The camera of a firefighting drone hangs under the belly, and needs a base on the landing gear. Only 30 a year.

- Two parallel stainless rails, 22 mm in diameter, run fore and aft with their axes 146 mm apart. The plate goes against their undersides, centred between them.
- The camera hangs on four pillars on a 44 × 44 mm square about the centre, each held by an M4 screw.
- Its 5 mm cable comes down through the centre, in a rubber grommet for a 20 mm hole.
- Camera, pillars and mounts weigh 0.93 kg. Reckon with 2 g at landing.
- The camera's rubber mounts have a total stiffness of 12 N/mm. The base must be at least five times as stiff, or the picture will shake.

Rain and engine vibration are constant.

Stiffness governs here, not strength. A flat plate 76 mm wide and 1.9 mm thick, loaded at the pillars over the 146 mm span, gives about 147 N/mm. That is twelve times the rubber mounts, so they set the camera's motion. At 2 g the stress is highest across the grommet's hole, where 56 mm of width is left, and is only about 14 MPa.

It is laser cut from 304 stainless, because it is welded to stainless rails. At 166 mm long it reaches 10 mm past each rail's axis and ends just inside the rail's outer side, which leaves a corner for the weld.

The holes follow the camera: four of 4.5 mm on the 44 mm square and one of 20 mm in the middle for the grommet. The corners have a 5 mm radius. No bends are needed, so the plate lies flat against both rails.

The model, in build123d:

```python
"""Pod plate."""

from build123d import *

G14 = 1.9
CLEAR = {3: 3.4, 4: 4.5, 5: 5.5, 6: 6.6, 8: 9}
POD_PLATE = (166, 76)
POD_SCREW = 22
POD_WELL_D = 20


def four(x, y):
    return [(x, y), (-x, y), (-x, -y), (x, -y)]


with BuildPart() as plate:
    with BuildSketch():
        RectangleRounded(*POD_PLATE, 5)
        Circle(POD_WELL_D / 2, mode=Mode.SUBTRACT)
        with Locations(*four(POD_SCREW, POD_SCREW)):
            Circle(CLEAR[4] / 2, mode=Mode.SUBTRACT)
    extrude(amount=G14)

result = plate.part
```
